Please design the propeller for an indoor flying toy of about 18 g. It turns clockwise seen from above, at about 11,000 rpm against the cage round it, and gets 1.7 mN·m in a hover and 4.8 at most. Heights are from the toy's lowest face.

It is driven by a spigot on the axis, 4.3 mm across with two flats 3.7 apart, which runs from 7.3 up to a shoulder at 10.6. A 5 mm washer lies under the spigot.

Around it:

- above, the motor's shaft ends at 13.0, with a pinion reaching out to radius 8.5; further out, vanes come down to 16;
- below, a guard's top rises from 5.6 at radius 23.6 to 9.4 at radius 34.8;
- at the side, screw bosses begin at radius 36.8.

The rotor can rise 0.35 mm. Jams and falls are common. The yearly number is 300,000.

Lift from little power calls for the largest disc that fits. Three blades reach radius 34.8, which leaves about 2 mm to the bosses beside them. The blade angle falls from 26 degrees at radius 11 to 14 at the tip, because the tip moves faster. The width is greatest, 11 mm, at radius 17.

The guard below rises outward, so the blades rise too, from 9.1 mm at the hub to 12.9 at the tip, measured at mid-chord. Spinning tries to pull them flat. Roots 2.0 mm thick resist that, and the tips thin to 0.85 to save mass. At rest the tips are about 2.5 mm above the guard; the sag at speed is to be tested.

PP is light and bends in a jam where a brittle plastic would crack. The hub is 6.4 mm across and 3.0 high, and its flatted bore is 0.05 mm tighter than the spigot, so the flats carry the torque without glue. The mould parts along the blades' middle layer.

CAD program (CadQuery, mm):

```python
"""Propeller."""

import math
import cadquery as cq

HEIGHT = 40.0
SPIGOT_D = 4.3
SPIGOT_FLATS = 3.7
PROP_Z, PROP_HUB_H, PROP_HUB_D, PROP_PRESS = 7.6, 3.0, 6.4, 0.05
BLADES, BLADE_EDGE, BLADE_CAMBER = 3, 0.6, 0.06
BLADE_ROWS = (  # distance out, width in plan, blade angle, height of the chord's middle, thickness. The thick root keeps the spinning blade up, off the lower guard.
    (2.4, 3.8, 18, 9.1, 2.0), (6.0, 5.6, 22, 9.7, 2.0), (11.0, 9.0, 26, 10.3, 1.7), (17.0, 11.0, 24, 11.2, 1.2),
    (23.0, 10.5, 20, 11.9, 0.9), (29.0, 8.8, 17, 12.4, 0.85), (35.0, 5.8, 14, 12.9, 0.85))
BLADE_TIP_ROUND = 1.5


def double_flat(d, flats, z, height):
    flat = cq.Workplane("XY", origin=(0, 0, z)).rect(d + 1, flats).extrude(height)
    return cq.Workplane("XY", origin=(0, 0, z)).circle(d / 2).extrude(height).intersect(flat)


def blade_curve(row, share):
    """A blade's arc from leading to trailing edge: share 0 is its underside, 1 its back. The leading edge is the clockwise one."""
    _, wide, angle, z, thick = row
    half = wide / 2
    rise = half * math.tan(math.radians(angle))
    edge = z + BLADE_EDGE * (share - 0.5)
    return (-half, edge + rise), (0, z + BLADE_CAMBER * wide + thick * (share - 0.5)), (half, edge - rise)


def blade_section(row):
    under, back = blade_curve(row, 0), blade_curve(row, 1)
    return (
        cq.Workplane("YZ", origin=(row[0], 0, 0))
        .moveTo(*under[0])
        .threePointArc(under[1], under[2])
        .lineTo(*back[2])
        .threePointArc(back[1], back[0])
        .close()
        .val()
    )


def make_propeller():
    blade = cq.Workplane(obj=cq.Solid.makeLoft([blade_section(row) for row in BLADE_ROWS]))
    tip = (  # rounded tip
        cq.Workplane("XY")
        .center(BLADE_ROWS[-1][0] - 0.2 - 40 / 2, 0)
        .rect(40, BLADE_ROWS[-1][1] + 2 * BLADE_TIP_ROUND)
        .extrude(HEIGHT)
        .edges("|Z")
        .fillet(2 * BLADE_TIP_ROUND)
    )
    outline = cq.Workplane("XY").rect(2 * BLADE_ROWS[-2][0] + 2, 20).extrude(HEIGHT).union(tip)
    blade = blade.intersect(outline)

    propeller = cq.Workplane("XY", origin=(0, 0, PROP_Z)).circle(PROP_HUB_D / 2).extrude(PROP_HUB_H)
    for i in range(BLADES):
        propeller = propeller.union(blade.rotate((0, 0, 0), (0, 0, 1), i * 360 / BLADES))
    return propeller.cut(double_flat(SPIGOT_D - PROP_PRESS, SPIGOT_FLATS - PROP_PRESS, PROP_Z, PROP_HUB_H))


result = make_propeller()
```
